- Closes the gear case on a robot's left wheel arm and supports the outer end of the output shaft. 100,000 a year.
- Datum: output axis and the case's rim plane; places are (forward, up), heights outward from the rim.
- Case opening: circles of radius 18.2 at (0, 0), 16.3 at (20.4, 5.1), 12.3 at (38.4, 9.6) and 11.8 at (52, 13); wall 1.6 mm.
- Nylon shaft, 6 mm, from -2.7 to +2; 84 rpm, 14 N steady, 36 N peak.
- Fixed 2 mm gear pins at the second and third centres, ending at +1.5.
- Pilot holes for 2.2 mm screws at (-17, -11.9), (28.3, 22.1), (43.5, -4.3).
- Arm pivot: fixed 4 mm pin at (56, -10). The case clears the pin at this end, so this cover is the arm's outer bearing on it. A fixed wall stands at about +2.95.
- The arm swings 27° down and lands on a floor 21 mm below the raised axle.
- Grease inside; dust and hair outside.

Besides closing the case, this cover is a bearing, so I mould it in acetal, which runs well against a nylon shaft and needs no separate bush. The bore is 6.2 mm and 4.5 mm long: 14/(6 x 4.5) = 0.52 MPa in steady running and 1.3 MPa at the peak, at only 26 mm/s.

The plate is 2 mm thick and follows the case's outline. A lip 0.8 mm deep enters the opening with 0.15 mm of play a side; it centres the cover and keeps grease in. Blind 2.1 mm holes hold the gear pins' free ends without opening the case. The three screw heads are countersunk, because the fixed wall is close. A web reaches forward to the pivot, where a 4.2 mm bore runs on the pin and a raised pad of 0.7 mm takes any side rubbing with about 0.25 mm of play. The web's lower edge is angled so that it lies flat on the floor when the arm has dropped 27°.

The part in OpenSCAD (millimetres):

```openscad
// Left arm cover. X points rearward, so the brief's forward places are negative here; Y is up.
// Z runs outward from the inside of the case's floor, so the case's rim is at Z = 12.

$fn = 180;
eps = 0.01;

DRAFT = 1;
PAN = 3;
SKIN = 2;
PLAY = 0.2;  // running clearance
SMALL_CLEAR = 2.5;
SMALL_BOSS = 5;
SINK_D = 4.5;  // head of the countersunk screws
SINK_DEPTH = 1.1;
UNDER = 10;  // ground clearance
FLOOR = UNDER + PAN;

// Gears: teeth, module, profile shift
MOTOR_PINION = [12, 0.5, 0.3];
FIRST_WHEEL = [44, 0.5, -0.3];
FIRST_PINION = [12, 0.6, 0.3];
SECOND_WHEEL = [50, 0.6, -0.3];
SECOND_PINION = [12, 0.7, 0.3];
OUTPUT_WHEEL = [48, 0.7, -0.3];
DRIVE_STAGES = [
    [OUTPUT_WHEEL, SECOND_PINION],
    [SECOND_WHEEL, FIRST_PINION],
    [FIRST_WHEEL, MOTOR_PINION]
];
GEAR_ROOM = 12;
GEAR_PIN = 2;
PIN_SEAT = 1.5;
CASE_WALL = 1.8;
LIP = 0.8;

function polar(radius, angle, centre = [0, 0]) =
    centre + radius * [cos(angle), sin(angle)];

// A point turned about a centre.
function swung(point, centre, angle) =
    let (v = point - centre)
    polar(norm(v), atan2(v[1], v[0]) + angle, centre);

// Centres of a gear train from its output to its motor.
function train(stages, headings, i = 0, at = [0, 0]) =
    i == len(stages) ? [at] :
    let (wheel = stages[i][0], pinion = stages[i][1])
    concat([at], train(stages, headings, i + 1,
        polar((wheel[0] + pinion[0]) * wheel[1] / 2, headings[i], at)));

TYRE_R = 34;
ARM_PIVOT = [-56, -10];
ARM_DROP = 27;
PIVOT_PIN = 4;
ARM_GEARS = train(DRIVE_STAGES, [166, 166, 166]);
ARM_LUGS = [[0, -35], [1, 115], [2, 250]];  // cover screws: which lobe, and where on its rim

function tip_radius(gear) = gear[1] * (gear[0] / 2 + 1 + gear[2]);

// Centre and inside radius of each chamber of a gear case; the last is round the motor's screws.
function lobes_of(stages, centres) =
    let (radii = concat([for (stage = stages) tip_radius(stage[0]) + 0.8], [11.7]))
    [for (i = [0 : len(centres) - 1]) [centres[i], radii[i]]];

function lug_places(lobes, lugs) =
    [for (lug = lugs) polar(lobes[lug[0]][1] + CASE_WALL + 0.8, lug[1], lobes[lug[0]][0])];

ARM_LOBES = lobes_of(DRIVE_STAGES, ARM_GEARS);
LUG_PLACES = lug_places(ARM_LOBES, ARM_LUGS);

// Round boss, d across at the root, that narrows by the draft as it rises.
module post(d, h) {
    translate([0, 0, -eps])
        cylinder(h = h + eps, r1 = d / 2 + eps * tan(DRAFT), r2 = d / 2 - h * tan(DRAFT));
}

// Clearance hole for a countersunk 2.2 screw, its head at Z = 0.
module sunk_hole(depth) {
    translate([0, 0, -depth - eps])
        cylinder(h = depth + 2 * eps, d = SMALL_CLEAR);
    translate([0, 0, -SINK_DEPTH])
        cylinder(h = SINK_DEPTH + eps, r1 = SINK_D / 2 - SINK_DEPTH, r2 = SINK_D / 2 + eps);
}

module case_plan(grow) {
    for (lobe = ARM_LOBES)
        translate(lobe[0]) circle(lobe[1] + grow);
}

// The pivot's web with a heel that lands on the floor when the wheel drops.
module arm_webs() {
    polygon([
        ARM_PIVOT + [0, -4],
        swung([-47, FLOOR - TYRE_R], ARM_PIVOT, ARM_DROP),
        swung([-36, FLOOR - TYRE_R], ARM_PIVOT, ARM_DROP),
        ARM_GEARS[1],
        ARM_GEARS[3],
        ARM_PIVOT + [-4, 0]
    ]);
    translate(ARM_PIVOT) circle(d = 10);
}

module plate() {
    translate([0, 0, GEAR_ROOM])
        linear_extrude(SKIN) {
            case_plan(CASE_WALL);
            for (place = LUG_PLACES)
                translate(place) circle(SMALL_BOSS / 2 + 0.4);
            arm_webs();
        }
}

// Centres the cover and keeps the grease in.
module lip() {
    translate([0, 0, GEAR_ROOM - LIP])
        linear_extrude(LIP + eps)
            difference() {
                case_plan(-0.05);
                case_plan(-1.1);
            }
}

difference() {
    union() {
        plate();
        lip();

        // output bush
        translate([0, 0, GEAR_ROOM])
            mirror([0, 0, 1]) post(9.4, GEAR_ROOM - 9.5);

        // pivot boss
        translate([ARM_PIVOT[0], ARM_PIVOT[1], GEAR_ROOM + SKIN])
            post(8, 0.7);
    }

    // cover screws
    for (place = LUG_PLACES)
        translate([place[0], place[1], GEAR_ROOM + SKIN]) sunk_hole(SKIN);

    // gear pin seats
    for (i = [1 : len(ARM_LOBES) - 2])
        translate([ARM_GEARS[i][0], ARM_GEARS[i][1], GEAR_ROOM - eps])
            cylinder(h = PIN_SEAT + 0.05 + eps, d = GEAR_PIN + 0.1);

    // output shaft
    translate([0, 0, 9.5 - eps])
        cylinder(h = GEAR_ROOM + SKIN - 9.5 + 2 * eps, d = 6 + PLAY);

    // pivot pin
    translate([ARM_PIVOT[0], ARM_PIVOT[1], GEAR_ROOM - eps])
        cylinder(h = 3 + eps, d = PIVOT_PIN + PLAY);
}
```
